At each end of a brush head, an aluminium tube must be joined to a removable end plate. Design the joining piece: 800 a year.

Take the tube's rear face and mid-height as zero. The tube is 20 mm deep and 60 mm high, with 2 mm walls, and ends square; its length will be cut to suit you. The end plate is 3 mm thick and has four 6.6 mm holes, 10 and 50 mm forward of zero and 16 mm above and below it. It comes off from outside, and nobody can hold a nut behind it.

The brush axis is 92.5 mm forward and 60 mm down; keep 40 mm away from it. If the head's corner catches on a panel, the end plate is pushed back with 400 N, 91 mm below the tube's mid-height and up to 70 mm outside the plate's inner face. Expect spray and dirt.

The push acts 91 mm below the tube, so the joint has to resist 400 x 91 = 36 N m of twist as well as the 400 N. Four screws 25.6 mm from the middle of their pattern take about 355 N each from the twist and 100 N from the push, 455 N at most. The 70 mm outward add 28 N m, which pulls two of the screws with about 350 N each. M6 is ample.

No nut can be held behind, so the flange itself is tapped. An M6x12 with a 1.6 mm washer reaches 7.4 mm past the end plate, and an 8 mm flange uses all of that thread.

The plate is 60 x 60 mm. Its rear 20 mm covers the tube's end, where it is welded, and the rest reaches forward to the outer pair of holes. The two free corners have a 12 mm radius, and the nearest point is about 49 mm from the brush axis.

It is laser-cut from 6061 so that it welds to the tube, tapped in a jig, and powder-coated with it.

The part in CadQuery (millimetres):

```python
"""Spine flange."""

import cadquery as cq

BOTH = (-1, 1)
HOOD_T = 1.5
HOOD_IN = -94
HOOD_LOW = 30
SPINE_H = 60
FLANGE_T = 8
FLANGE_W = 60
SPINE_X = HOOD_IN + HOOD_T
SPINE_Y = HOOD_LOW + SPINE_H / 2
FLANGE_SCREWS = [(SPINE_X + x, SPINE_Y + k * 16) for x in (10, 50) for k in BOTH]

flange = (
    cq.Workplane("XY")
    .box(FLANGE_W, SPINE_H, FLANGE_T, centered=(False, True, False))
    .edges("|Z and >X")
    .fillet(12)
)
screws = (
    cq.Workplane("XY")
    .pushPoints([(x - SPINE_X, y - SPINE_Y) for x, y in FLANGE_SCREWS])
    .circle(6 / 2)
    .extrude(FLANGE_T)
)

result = flange.cut(screws)
```
